Housing of the moving head of a subsea pan-and-tilt unit. The pan and tilt axes cross at right angles at the origin; tilt is x, and the neck points along -y.
- Right mouth, x 55: a drive spigot enters 13 mm, 69.95 mm across for 5.5, then 68.95, with a 2 mm O-ring 10.3 in. Six countersunk M2.5 screws at x 51.7, one 30 degrees off +y.
- Left mouth, x -41.5: a cover with a 57.95 mm spigot, 7 long, a 2 mm O-ring 3.8 in, and six M3 on a 64 mm circle that enter by 4.5, one at +y.
- Neck mouth, y -72: a hub, 69.95 mm across for 10, then 68.95 to a shoulder 22 in, its edge chamfered by 0.3; beyond that it is 64 across to 24.5 in, and with its screw heads stays within 48 across to 30 in. O-ring 17 in. Six countersunk M3 at y -66, one at +x. A 2 mm pin, 2 in, reaches 36 mm from the axis, towards -z.
- Neighbours outside are 75 mm round.
- A 57 mm motor, with what stands behind it, reaches in to x 13.6.
- 2.1 MPa outside, air inside; 35 N m on either axis; deck knocks.
- 150 a year.

Cut from solid, two crossing tubes would start as a block of 96.5 x 109.5 x 75 mm, some 6.3 kg. At 150 a year I cast it from a wax pattern in the cast grade of 316, with stock on three end faces. It is annealed before boring, so that the bores stay round.

The walls are about 4 mm. Away from the screw holes, the thinnest with water on one side only is 2.9 mm at the neck's seal bore: 2.1 x 37.4 / 2.9 = 27 MPa, before the rise where the tubes cross. A 5 mm blend outside softens that corner.

Neck and right mouth have a 70 mm pilot, a 30 degree ramp and a 69 mm seal bore, so the O-ring meets no edge and the screw holes stay outside it. The sea drives the body onto the hub with 3,739 mm² x 2.1 = 7.9 kN; the shoulder 22 mm in takes that at about 42 MPa. A 10 mm rim at the left holds blind M3 threads.

CAD program (build123d, mm):

```python
"""T body."""

import functools
import math
from collections import namedtuple
from build123d import *

Pattern = namedtuple("Pattern", "count circle start odd", defaults=[0])  # the last hole stands odd degrees off its place, so that the piece fits one way only
Screw = namedtuple("Screw", "d length")
PITCH = {2: 0.4, 2.5: 0.45, 3: 0.5, 4: 0.7, 5: 0.8}  # ISO 261 coarse
CLEAR = {2: 2.4, 2.5: 2.9, 3: 3.4, 4: 4.5}  # ISO 273 medium
SUNK_HEAD = {2.5: 4.7, 3: 6.72}  # ISO 7046 M2.5, ISO 10642 M3
SINK = 0.1  # a countersunk head lies so far under its face
PIN_PLAY = 0.2
TUBE_D = 75
NECK_D = 74.8  # a little under the cross tube, so that the blend closes over the crown
BLEND_R = 5
LEFT_SEAM = -41.5
FIRST_SEAM = 55
NECK_SEAM = -72
PAN_FACE = -56  # y of the pan bearing housing's face, inside the neck
CAP_SCREWS = Pattern(6, 64, 0)
CAP_SCREW = Screw(3, 8)
CAP_GRIP = 3.5
NECK_SCREWS, NECK_SCREW, NECK_SCREW_Y = Pattern(6, NECK_D, 0), Screw(3, 6), -66
CROSS_SCREWS, CROSS_SCREW, CROSS_SCREW_X = Pattern(6, TUBE_D, 30), Screw(2.5, 5), 51.7
ROOM_D = 58
HUB_ID = 62
HUB_STOP = 6
NECK_PIN = Screw(2, 5)
NECK_PIN_AT = Pattern(1, HUB_ID, 90)
NECK_SLOT_FROM, NECK_SLOT_TO, NECK_SLOT_L = 33, 35.5, 3.5
SOCKET_D, SOCKET_SEAL_D, CORE_D, NECK_CORE_D, CORE_FILLET = 70, 69, 67, 66.6, 1
CROSS_PILOT_L, CROSS_SOCKET_L, NECK_PILOT_L, LEFT_RIM_L = 6.5, 14, 11, 10
HUB_RIM = NECK_SEAM - PAN_FACE
DOWN = (Align.CENTER, Align.CENTER, Align.MAX)
FLIP = Rot(180, 0, 0)


def section(*corners):
    """Half section of a round piece. A corner is (diameter, z), or (diameter, z, chamfer)."""
    points = []
    for before, (d, z, *cut), after in zip(corners[-1:] + corners, corners, corners[1:] + corners[:1]):
        if not cut:
            points.append((d / 2, z))
            continue
        across, along = cut[0] if isinstance(cut[0], tuple) else (cut[0], cut[0])
        for other in (before, after):
            way = Vector((other[0] - d) / 2, other[1] - z).normalized()
            points.append((d / 2 + way.X * across, z + way.Y * along))
    with BuildSketch(Plane.XZ) as sketch:
        with BuildLine():
            Polyline(*points, close=True)
        make_face()
    return sketch.sketch


def axial(pattern, z, rear=False):
    """Places on a bolt circle; their z points out of the face."""
    places = PolarLocations(pattern.circle / 2, pattern.count, pattern.start).local_locations
    return [Pos(0, 0, z) * at * (FLIP if rear else Location()) for at in [*places[:-1], Rot(0, 0, pattern.odd) * places[-1]]]


def radial(pattern, z, d):
    """Places round a tube of diameter d; their z points outward."""
    return [Pos(0, 0, z) * at * Rot(0, 90, 0) for at in PolarLocations(d / 2, pattern.count, pattern.start).local_locations]


def thread_depths(d, grip):
    """Depth of thread and of drill for a screw that goes in by grip."""
    return round(grip + 1.6 * PITCH[d], 1), round(grip + 3.3 * PITCH[d], 1)


def drilled(d, depth):
    Cylinder(d / 2, depth, align=DOWN, mode=Mode.SUBTRACT)


def tapped(d, grip):
    thread, core = thread_depths(d, grip)
    drilled(d, thread)
    drilled(d - PITCH[d], core)


def countersunk(d, depth):
    mouth = SUNK_HEAD[d] + 4 * SINK
    hole = revolve(section((0, SINK), (mouth, SINK), (CLEAR[d], SINK - (mouth - CLEAR[d]) / 2), (CLEAR[d], -depth), (0, -depth)), Axis.Z, mode=Mode.PRIVATE)
    add(hole, mode=Mode.SUBTRACT)


CAP_BITE = CAP_SCREW.length - CAP_GRIP
RIGHT_MOUTH, LEFT_MOUTH = Plane((0, 0, 0), (0, 1, 0), (1, 0, 0)), Plane((0, 0, 0), (0, 1, 0), (-1, 0, 0))
NECK_MOUTH = Plane((0, 0, 0), (1, 0, 0), (0, -1, 0))


@functools.cache
def t_skin(stock=0):
    """The T body's outside, with that much stock on its three end faces."""
    with BuildPart() as skin:
        with BuildSketch(RIGHT_MOUTH):
            Circle(TUBE_D / 2)
        extrude(amount=FIRST_SEAM + stock, both=True)
        with BuildSketch(NECK_MOUTH):
            Circle(NECK_D / 2)
        extrude(amount=stock - NECK_SEAM)
        fillet(skin.edges().filter_by(GeomType.BSPLINE), BLEND_R)
        split(bisect_by=RIGHT_MOUTH.offset(LEFT_SEAM - stock))
    return skin.part


def cross_core(end):
    """The hollow of the cross tube, from the left rim to that x."""
    with BuildPart() as core:
        with BuildSketch(RIGHT_MOUTH.offset(LEFT_SEAM + LEFT_RIM_L)):
            Circle(CORE_D / 2)
        extrude(amount=end - LEFT_SEAM - LEFT_RIM_L)
        fillet(core.faces().sort_by(Axis.X)[0].edges(), CORE_FILLET)
    return core.part


def ramp(length):
    """How far a lead-in of 30 degrees opens a bore, on the diameter."""
    return 2 * length * math.tan(math.radians(30))


def socket(mouth, pilot, depth):
    """Half section of a mouth of the T body: chamfer, pilot, lead-in and seal bore."""
    cone = (SOCKET_D - SOCKET_SEAL_D) / ramp(1)
    return section((0, mouth), (SOCKET_D + ramp(MOUTH_LEAD_IN), mouth), (SOCKET_D, mouth - MOUTH_LEAD_IN), (SOCKET_D, mouth - pilot), (SOCKET_SEAL_D, mouth - pilot - cone),
                   (SOCKET_SEAL_D, mouth - depth), (0, mouth - depth))


def neck_slot():
    """The way of the hub's pin into the neck's mouth."""
    with BuildSketch(NECK_MOUTH.offset(-NECK_SEAM)) as sketch:
        with PolarLocations((NECK_SLOT_FROM + NECK_SLOT_TO) / 2, 1, -NECK_PIN_AT.start):
            SlotCenterToCenter(NECK_SLOT_TO - NECK_SLOT_FROM, NECK_PIN.d + PIN_PLAY)
    return sketch.sketch


NECK_SOCKET_L, LEFT_LEAD_IN, MOUTH_LEAD_IN = HUB_STOP - HUB_RIM, 1.1, 0.5

# The foundry anneals the casting (CF8M) before it is bored
left = -LEFT_SEAM
with BuildPart() as body:
    add(t_skin())
    add(cross_core(FIRST_SEAM), mode=Mode.SUBTRACT)
    with BuildSketch(NECK_MOUTH):
        Circle(NECK_CORE_D / 2)
    extrude(amount=-NECK_SEAM, mode=Mode.SUBTRACT)
    revolve(RIGHT_MOUTH * socket(FIRST_SEAM, CROSS_PILOT_L, CROSS_SOCKET_L), Axis.X, mode=Mode.SUBTRACT)
    revolve(NECK_MOUTH * socket(-NECK_SEAM, NECK_PILOT_L, NECK_SOCKET_L), Axis.Y, mode=Mode.SUBTRACT)
    revolve(LEFT_MOUTH * section((0, left), (ROOM_D + ramp(LEFT_LEAD_IN), left), (ROOM_D, left - LEFT_LEAD_IN), (ROOM_D, 0), (0, 0)), Axis.X, mode=Mode.SUBTRACT)
    extrude(neck_slot(), NECK_SLOT_L, dir=(0, 1, 0), mode=Mode.SUBTRACT)
    with Locations(*(RIGHT_MOUTH.location * at for at in radial(CROSS_SCREWS, CROSS_SCREW_X, TUBE_D))):
        countersunk(CROSS_SCREW.d, (TUBE_D - CORE_D) / 2)
    with Locations(*(NECK_MOUTH.location * at for at in radial(NECK_SCREWS, -NECK_SCREW_Y, NECK_D))):
        countersunk(NECK_SCREW.d, (TUBE_D - CORE_D) / 2)
    with Locations(*(LEFT_MOUTH.location * at for at in axial(CAP_SCREWS, left))):
        tapped(CAP_SCREW.d, CAP_BITE)

result = body.part
```
